Please design the support for the compressed-air unit on a lifting arm's column. The column is a steel tube of Ø215.9 mm. The unit's upright axis is 185 mm from the column's axis.

The unit hangs by its neck: M42 × 1.5, 16 mm long, with a 7 mm thick panel nut, 50 mm across flats, on top. Its body below is 70 mm square. It weighs about 0.9 kg with its valve and fittings, but someone will trip over the supply hose, so allow 300 N downward at the neck. The place is dusty and unheated. One per machine, 200 a year.

A flat plate does this: 4.76 mm S235, cut by laser and welded to the column. One end is cut to the column's radius of 108 mm, so it sits against the tube without fitting work.

The width is 80 mm. The nut measures 58 mm over its corners, so it bears fully, and 18.7 mm of plate stay on each side of the hole. The hole is 42.5 mm, half a millimetre over the neck's thread. Plate and nut take 11.8 of the neck's 16 mm.

At the weld, 300 N on a lever of at most 85 mm gives 25.5 N·m. The section of 80 × 4.76 mm has a modulus of 302 mm³, so that is 84 MPa, and no rib is needed. The outer corners are rounded to 20 mm, since people pass there.

CAD program (FreeCAD, mm):

```python
"""Air shelf."""

import FreeCAD as App
import Part
from FreeCAD import Vector

PLATE_5 = 4.76
COLUMN_D = 215.9
AIR_OUT = 185
SHELF_W = 80
AIR_NECK = 42

length = AIR_OUT + SHELF_W / 2

shelf = Part.makeBox(SHELF_W, length, PLATE_5, Vector(-SHELF_W / 2, 0, 0))
corners = [
    e for e in shelf.Edges
    if e.BoundBox.ZLength > PLATE_5 / 2 and e.CenterOfMass.y > length / 2
]
shelf = shelf.makeFillet(SHELF_W / 4, corners)

column = Part.makeCylinder(COLUMN_D / 2, PLATE_5 + 2, Vector(0, 0, -1))
neck = Part.makeCylinder((AIR_NECK + 0.5) / 2, PLATE_5 + 2, Vector(0, AIR_OUT, -1))
shelf = shelf.cut(column).cut(neck)

result = shelf
Part.show(result)
```
